- Mounting wall for the electrical units in a mobile robot's cabinet; all are fitted from the front.
- Datum: deck surface, midway between the two rear legs of a steel frame.
- Legs: 40 wide, centred at x = ±135, from 8 to 435 high, flat front faces, corners rounded at 4.
- Arm controller, 2.1 kg: case 180 x 200, four M4 on 196 x 160, centre 270 high.
- Network switch, 0.25 kg: four M4, 36 across and 114 high, centre at x = 78, 93 high.
- Switchgear rail, 1.2 kg with its units: two M5 at x = −107 and 31, 100 high.
- No access to the back once the cabinet is closed.
- 200 a year, dry air.

With no access from behind, every thread has to be in the plate itself. S235 4 mm thick gives the M4 screws one diameter of thread and the M5 five turns, enough for units of 2.1 kg and less. It also welds directly to the steel legs.

The blank is 290 x 360 mm. It overlaps each leg by 30 mm, leaving 10 mm of the leg's width for the weld, 6 mm of it flat before the rounded corner. It runs from 25 to 385 mm above the deck, which covers all three units' screws. Welded to both legs, it also ties them together sideways.

Behind the controller the plate carries nothing, so an opening of 170 x 180 mm is cut there. It saves about 1 kg of 3.3. The controller's screws stay 13 mm outside the opening's sides.

Laser cutting and tapping finish it, with no bends.

The part in OpenSCAD (millimetres):

```openscad
// Gear plate. The origin is the centre of its back face, 205 above the deck surface; x runs across, y up and z to the front.
// GEAR_Z and the units' heights are measured from the ground, 285 below the deck surface.

$fn = 96;

GEAR_PLATE = [290, 360, 4];
GEAR_Z = 490;
CONTROLLER_HOLES = [196, 160];
CONTROLLER_SCREW = 4;
CONTROLLER_Z = 555;
SWITCH_HOLES = [114, 36];
SWITCH_SCREW = 4;
SWITCH_XZ = [78, 378];
SHORT_RAIL_XZ = [-38, 385];
SHORT_RAIL_L = 150;
RAIL_END = 6;
RAIL_SCREW = 5;
eps = 0.01;

function grid(dx, dy, at = [0, 0]) =
    [for (i = [-1, 1], k = [-1, 1]) at + [i * dx / 2, k * dy / 2]];

function rail_screws(length, at = [0, 0]) =
    [for (s = [-1, 1]) at + [s * (length / 2 - RAIL_END), 0]];

// Holes down through a plate that lies on z = 0.
module through(points, d, top) {
    for (p = points)
        translate([p[0], p[1], -eps])
            cylinder(d = d, h = top + 2 * eps);
}

module rounded_rectangle(size, r) {
    offset(r = r)
        square([size[0] - 2 * r, size[1] - 2 * r], center = true);
}

module gear_taps() {
    through(grid(CONTROLLER_HOLES[0], CONTROLLER_HOLES[1], [0, CONTROLLER_Z - GEAR_Z]),
            CONTROLLER_SCREW, GEAR_PLATE[2]);
    through(grid(SWITCH_HOLES[1], SWITCH_HOLES[0], [SWITCH_XZ[0], SWITCH_XZ[1] - GEAR_Z]),
            SWITCH_SCREW, GEAR_PLATE[2]);
    through(rail_screws(SHORT_RAIL_L, [SHORT_RAIL_XZ[0], SHORT_RAIL_XZ[1] - GEAR_Z]),
            RAIL_SCREW, GEAR_PLATE[2]);
}

module plate() {
    difference() {
        linear_extrude(GEAR_PLATE[2])
            difference() {
                rounded_rectangle([GEAR_PLATE[0], GEAR_PLATE[1]], 5);
                translate([0, CONTROLLER_Z - GEAR_Z])
                    rounded_rectangle([170, 180], 20);
            }
        gear_taps();
    }
}

plate();
```
